- Top end of a fuse holder that a line worker swings open and shut with a hook stick.
- Datum: the fuse tube's axis and top end. The tube is 28 mm outside; the arc liner in it starts at 18 mm diameter and must stay whole. Its bore is 13 mm.
- A screwed cap, M22 × 1.5 and 12 mm deep, squeezes the fuse link's 19 mm head on a seat 17 mm above datum.
- Guide hooks, 37 mm apart, close round the part 8 mm below datum, with 1 mm of play wanted each side. The front of their cross bar lies 19 mm behind the axis.
- Hook stick: enters from the side, needs an opening of at least 28 mm, and pulls with up to 250 N.
- Make 20,000 a year for outdoor use.

Socket, threaded neck and pull ring are one investment casting in brass, which cuts a clean thread and does not rust. Neck, socket and pin hole are machined afterwards.

The body is 35 mm in diameter, as the hooks ask. Its socket takes 26 mm of tube with 0.15 mm for glue all round. A 4 mm cross pin backs up the glue. It sits 14.5 mm off the axis, so it only grooves the tube by 1.5 mm and stays clear of the liner.

The neck is 12 mm high. A relief below the thread lets the cap run down fully, and still leaves a 3.3 mm wall round the bore.

The ring has a 32.5 mm opening and a nearly round 5.5 mm section. A 250 N pull bends it with about 0.32 × 250 × 19 = 1.5 Nm, or some 93 MPa. A 4.5 mm web with thinned panels joins it to the body.

The part in build123d (millimetres):

```python
"""Upper ferrule.

The origin lies on the tube's axis at the socket's mouth, 26 mm below the tube's top end; z runs up, x toward the pull ring.
"""

from math import cos, radians, sin
from build123d import *

def polar(r, angle, start=(0, 0)):
    return start[0] + r * cos(radians(angle)), start[1] + r * sin(radians(angle))


TUBE_D, TUBE_Z, TUBE_L, GLUE_PLAY = 28, -22, 310, 0.3
BORE_D = 13
FERRULE_D, FERRULE_BORE = 35, TUBE_D + GLUE_PLAY
TOP_Z = 262
TOP_H = 31
TOP_DEPTH = TUBE_Z + TUBE_L - TOP_Z
NECK_D = 22
NECK_H = 12
NECK_RELIEF = (19.6, 3)
RING_AT, RING_R, RING_WIRE = (54, 1), 19, 5.5
WEB, WEB_T = [(14, 30), (19, 30), *(polar(RING_R, angle, RING_AT) for angle in (135, 165, 195)), (14, 1)], 4.5
WEB_PANEL = [(20, 26, 1), (34, 16.5, 1), (30.5, 8, 8), (29.5, 1.5, 1), (20, 3, 1)]
PIN_D = 4
PIN_X = 14.5
PIN_BOSS_D = 9
PIN_BOSS_L = 24
TOP_PIN_Z = 11
KNOB_D, KNOB_L, KNOB_AT = 6, 10, (-18.5, 9)
ON_BASE = (Align.CENTER, Align.CENTER, Align.MIN)
HANGING = (Align.CENTER, Align.CENTER, Align.MAX)


def outline(corners):
    """A face through corners (x, y) or (x, y, radius)."""
    with BuildSketch(mode=Mode.PRIVATE) as sketch:
        with BuildLine():
            Polyline([c[:2] for c in corners], close=True)
        make_face()
        for x, y, radius in (c for c in corners if len(c) == 3):
            fillet(sketch.vertices().sort_by_distance((x, y, 0))[0], radius)
    return sketch.sketch


def slab(corners, width, y=0):
    """A side outline, extruded evenly about y."""
    with BuildPart(mode=Mode.PRIVATE) as body:
        with BuildSketch(Plane.XZ.offset(-y)):
            add(outline(corners))
        extrude(amount=width / 2, both=True)
    return body.part


def upper_ferrule_body():
    with BuildPart() as body:
        add(slab(WEB, WEB_T))
        fillet(body.edges().filter_by(Plane.XZ), 1)
        add([slab(WEB_PANEL, 1.6, side * WEB_T / 2) for side in (-1, 1)], mode=Mode.SUBTRACT)
        with BuildSketch(Pos(RING_AT[0] + RING_R, 0, RING_AT[1])):
            RectangleRounded(RING_WIRE, RING_WIRE, 2.5)
        revolve(axis=Axis((RING_AT[0], 0, RING_AT[1]), (0, 1, 0)))
        Cylinder(FERRULE_D / 2, TOP_H, align=ON_BASE)
        with Locations((PIN_X, 0, TOP_PIN_Z)):
            Cylinder(PIN_BOSS_D / 2, PIN_BOSS_L, rotation=(90, 0, 0))
        with Locations((KNOB_AT[0], 0, KNOB_AT[1])):
            Cylinder(KNOB_D / 2, KNOB_L, rotation=(90, 0, 0))
    return body.part


with BuildPart() as ferrule:
    add(upper_ferrule_body())
    with Locations((0, 0, TOP_H)):
        Cylinder(NECK_RELIEF[0] / 2, NECK_RELIEF[1], align=ON_BASE)
    with Locations((0, 0, TOP_H + NECK_H)):
        Cylinder(NECK_D / 2, NECK_H - NECK_RELIEF[1], align=HANGING)
    chamfer(ferrule.faces().sort_by(Axis.Z)[-1].edges(), 1)
    Cylinder(FERRULE_BORE / 2, TOP_DEPTH, align=ON_BASE, mode=Mode.SUBTRACT)
    Hole(BORE_D / 2)
    with Locations(Pos(PIN_X, 0, TOP_PIN_Z) * Rot(X=90)):
        Hole(PIN_D / 2)

result = ferrule.part
```
